The top of a vehicle's side pod is 3 mm steel sheet with an access opening 112 x 302 mm, corners rounded 8. It needs a raised seat to which a flat 4 mm steel lid can be screwed down on a 2 mm rubber gasket, again and again, without leaking into the pod. The flat part of the pod's top runs from the hull wall to 230 mm out, and the opening's middle is 130 mm out. Rain and splashing press with up to 0.05 bar, and 75 kg of gear may lie on the lid. The seat stays on the pod for good. Two per vehicle make 120 a year.

A 3 mm sheet holds only three turns of an M6 thread, and any hole through it could leak. The frame therefore brings its own thread: 8 mm S235, laser-cut as a flat ring, drilled and tapped M6, then welded on top. A 12 mm screw through a 4 mm lid and the squeezed gasket enters 6.3 mm and stops short of the sheet, which stays whole underneath.

The ring's inside matches the opening. Its rim is 24 mm wide, so the outside is 160 x 350, and it lies between 50 and 210 mm from the hull wall, within the flat. Along the long sides the screws sit in the middle of the rim, with gasket on both sides of them. There are six, 160 mm apart lengthwise.

The model, in build123d:

```python
"""Hatch frame."""

from build123d import *

HATCH_W = 160
HATCH_L = 350
HATCH_RIM = 24
HATCH_FRAME_T = 8
HATCH_SCREWS = [(x, y) for x in (-68, 68) for y in (-160, 0, 160)]
CUT = Mode.SUBTRACT


def holes(points, d):
    """Round holes in the sketch that is being drawn."""
    with Locations(*points):
        Circle(d / 2, mode=CUT)


def frame(width, length, rim, radius, screws=(), d=0):
    """A rounded rectangle with screw holes, open inside its rim if it has one."""
    with BuildSketch() as outline:
        RectangleRounded(width, length, radius)
        if rim:
            RectangleRounded(width - 2 * rim, length - 2 * rim, radius / 2, mode=CUT)
        if screws:
            holes(screws, d)
    return outline.sketch


with BuildPart() as part:
    extrude(frame(HATCH_W, HATCH_L, HATCH_RIM, 16, HATCH_SCREWS, 6), amount=HATCH_FRAME_T)  # M6

result = part.part
```
